A seal is needed between the housing of a robot joint and its plastic cap, 4,000 a year.

- The housing is a round tube, 90 mm outside, cut off at 18° to square. The seal lies on this slanted rim. A side port leaves the tube just below the high end, and the fillet between them widens the rim there to an outside radius of 47 mm. The tube's inside radius is 42.5 mm at the high end of the cut and 41.7 at the low end.
- The cap's edge covers radii of 43.4 to 46.4 mm at the low end, and 44.3 to 49.8 at the high end, both measured square to the tube's axis. Between them its outside is egg-shaped, with a radius of 46.6 mm at 50° round from the high end.
- With the cap screwed down, 1.35 mm is left between rim and cap. Posts inside take the screws' force.
- The seal must not show outside the cap's edge.
- It keeps out dust and splashing water (IP54), and must spring back when the cap is opened for service.

The gap is fixed at 1.35 mm, and both faces are a painted casting and a moulding, neither of them quite flat. Soft foam 2 mm thick is squeezed by a third and takes that up without bending the cap. A flat ring comes straight off a steel-rule die.

Laid on an 18° cut, a circle becomes an ellipse, longer by 1 / cos 18° = 1.05. The hole is therefore 83.6 × 87.9 mm, close to the inside of the rim.

The outline is 89 × 98.8 mm, and its centre is shifted 1.7 mm toward the high end, where the cap overhangs. The ring is 2.7 mm wide at the sides, 3.8 at the low end and 7.2 at the high end. Under the cap it ends 0.6 mm inside the edge at the low end and 1.6 at the high end, so it stays hidden there.

Between the ends, the cap's egg shape sets the width: about 50° round from the high end, on both sides, an outline 90.6 mm wide would reach a radius of 46.7 mm, 0.1 past the cap's edge, and show. At 89 mm the ring ends 0.4 mm inside the edge there.

The part in FreeCAD (millimetres):

```python
"""Large gasket, drawn flat: z = 0 lies on the slanted rim, the origin on the tube's axis, and X points up the slope to the high end."""

import math
import FreeCAD as App
import Part
from FreeCAD import Vector

GASKET_T = 2

r = 45  # outside radius
slant = 18
bulge = 4  # how far the cap is drawn out toward the port


def make_plate(center, major, minor):
    edge = Part.Ellipse(center, major, minor).toShape()
    return Part.Face(Part.Wire([edge])).extrude(Vector(0, 0, GASKET_T))


stretch, inner = 1 / math.cos(math.radians(slant)), r - 3.2
gasket = make_plate(Vector(bulge / 2 - 0.3, 0, 0), (r + bulge / 2) * stretch, r - 0.5)  # narrow enough to hide under the egg-shaped cap
gasket = gasket.cut(make_plate(Vector(0, 0, 0), inner * stretch, inner))

result = gasket
Part.show(result)
```
